Mains current enters a hair straightener through a cord plug that turns without end. This part carries one pole from the turning plug to a soldered lead, and the same part must serve both poles: two per iron, 400,000 a year.

Measure from the plug's axis, and along it from the hinge's axis; x toward the iron's tip, y across, z up, mm. One pole is a brass band 5.6 across, touched from below at x -26. Its mounting boss is at x -12.8, y 7.0, top at z -2.6. The other is a prong 2.5 across, touched at x -15, with its boss at x -1.8, y -7.0, top at z -1.05. Bosses are 4.4 across and take 2.2 mm screws. Beyond each boss, on the line from the touch point, a fork 2.55 wide stands 4 mm from the screw. Side walls stand at y ±11.3. The band keeps its full thickness from x -29 to -24.5, and the prong from x -18 to -13. The plug's nose can rise 0.1 mm.

Current is 0.4 A, and 0.7 A for some seconds from cold. Contact force must be at least 1.3 N, without wear through to bare metal.

The part must be spring and conductor at once, so it is phosphor bronze, stamped flat with no bends and then silver plated for the rubbing contact.

Both bosses lie 15 mm from their touch points, so one blank serves both poles. At 0.4 mm thick, the leaf's top would stand 0.6 mm inside the band or prong, but the two leaves lift the plug's nose by its 0.1 mm of play, so the plug bends them down by about 0.5 mm. A bent leaf slopes down toward its end, so it bears on the front edge of the band's or prong's full thickness, 11.5 or 11.0 mm beyond the boss. With a 3.2 mm wide leaf, the force is 3 x 110,000 x 0.0171 x 0.5/11.5³ = 1.9 N on the band, and 2.1 N on the prong. The bending stress is about 270 MPa at most, which suits hard bronze.

An edge wears the silver faster than a flat would, and no sum here shows that the plating lasts. The front edges of the band and prong must therefore be rounded smooth and the contacts greased, and the leaves must be checked for bare bronze after as many turns of the plug as the iron's life will bring.

The eye is 5.6 mm across round a 2.5 mm screw hole. Behind it a 2.4 mm tag sits in the fork, which aims the leaf and stops it from turning with the screw. The tag ends in a 1.1 mm hole for the lead, 5.8 mm from the screw, and stays inside the side walls. The leaf is cut along the grain of the strip.

The model, in CadQuery:

```python
"""Swivel contact. The origin is the screw hole's centre on the underside, not the brief's datum; the leaf runs toward -x, the tag toward +x, and z is up."""

import cadquery as cq

CLEAR = 2.5
CONTACT_T, CONTACT_W, CONTACT_L, CONTACT_EYE, CONTACT_TAG, TAG_W, TAG_HOLE = 0.4, 3.2, 15, 5.6, 5.8, 2.4, 1.1


def contact_outline():
    """A leaf, an eye for the screw and a tag for the lead."""
    leaf = cq.Workplane("XY").center(-CONTACT_L / 2, 0).slot2D(CONTACT_L + CONTACT_W, CONTACT_W).extrude(CONTACT_T)
    tag = cq.Workplane("XY").center(CONTACT_TAG / 2, 0).slot2D(CONTACT_TAG + TAG_W, TAG_W).extrude(CONTACT_T)
    eye = cq.Workplane("XY").circle(CONTACT_EYE / 2).extrude(CONTACT_T)
    blank = leaf.union(tag).union(eye)
    r = CONTACT_EYE / 2
    return blank.edges("|Z").edges(cq.selectors.BoxSelector((-r, -r, -1), (r, r, CONTACT_T + 1))).fillet(0.6)


contact = (
    contact_outline()
    .faces(">Z")
    .workplane(origin=(0, 0, 0))
    .pushPoints([(0, 0)])
    .hole(CLEAR)
    .pushPoints([(CONTACT_TAG, 0)])
    .hole(TAG_HOLE)
)

result = contact
```
